The front edge of a robot's cargo deck, 664 mm wide overall, needs a cross member; 300 are built a year. The deck's side members are 20 mm wide and 40 mm high, and their front ends are cut at 45°. Three flats that carry the load end against its rear face, flush with the top, at 150 mm to either side of the middle and in the middle. The member rests on two posts, 275 mm either side of the middle, whose tops lie 40 mm below the deck's surface. With a 150 kg crate pushed to the front, 970 N comes to it through the three flats. It is out in the rain. The deck folds out over the rear, which turns the member upside down.

The two posts hold the bar up and the three flats press between them with 323 N each. That bends it most in the middle: 485 x 275 - 323 x 150 = 85 N m.

Rectangular tube of 20 x 40 x 1.5 mm on edge has a section modulus of about 1,630 mm³ with its rounded corners, or 1,510 mm³ at the drain hole in its underside, so the stress is 56 MPa. A bump of three times the weight brings 169 MPa, 72% of S235's yield. The 40 mm height also fills the space from posts to deck surface without packing.

Both ends are sawn at 45°, 664 mm over the long side. The corners then close flush with the side members, with no open tube end for water.

A 3 mm hole in the middle of the underside vents the tube for welding and, while the deck is folded, lets out any water that gets in. The bar is powder coated with the deck.

The part in build123d (millimetres):

```python
"""Deck end bar. x = 0 is where one mitre crosses the tube's axis, so the bar's middle is at x = 322; +y is the deck's front, z is up."""

from build123d import *

VENT_D = 3  # closed bars are vented for welding
DECK_TUBE = (20, 40, 1.5)
DECK_X = 332
UP = (Align.CENTER, Align.CENTER, Align.MIN)
DOWN = (Align.CENTER, Align.CENTER, Align.MAX)


def rods(points, d, height, align=UP, mode=Mode.ADD):
    """Upright cylinders on, or holes in, the piece that is being built."""
    with Locations(*points):
        Cylinder(d / 2, height, align=align, mode=mode)


def box_tube(size, length, start=0, end=0):
    """Rectangular tube from x = 0 to length on its axis; a positive mitre moves the +y side toward +x."""
    w, h, wall = size
    with BuildPart() as tube:
        with BuildSketch(Plane.YZ.offset(-w)):
            RectangleRounded(w, h, 2 * wall)
            RectangleRounded(w - 2 * wall, h - 2 * wall, wall, mode=Mode.SUBTRACT)
        extrude(amount=length + 2 * w)
        for x, mitre, keep in ((0, start, Keep.TOP), (length, end, Keep.BOTTOM)):
            split(bisect_by=Plane((x, 0, 0), z_dir=Vector(1, 0, 0).rotate(Axis.Z, -mitre)), keep=keep)
    return tube.part


size = DECK_TUBE
outside = 2 * DECK_X

with BuildPart() as bar:
    add(box_tube(size, outside - size[0], -45, 45))
    rods([((outside - size[0]) / 2, 0, 0)], VENT_D, size[1], DOWN, Mode.SUBTRACT)

result = bar.part
```
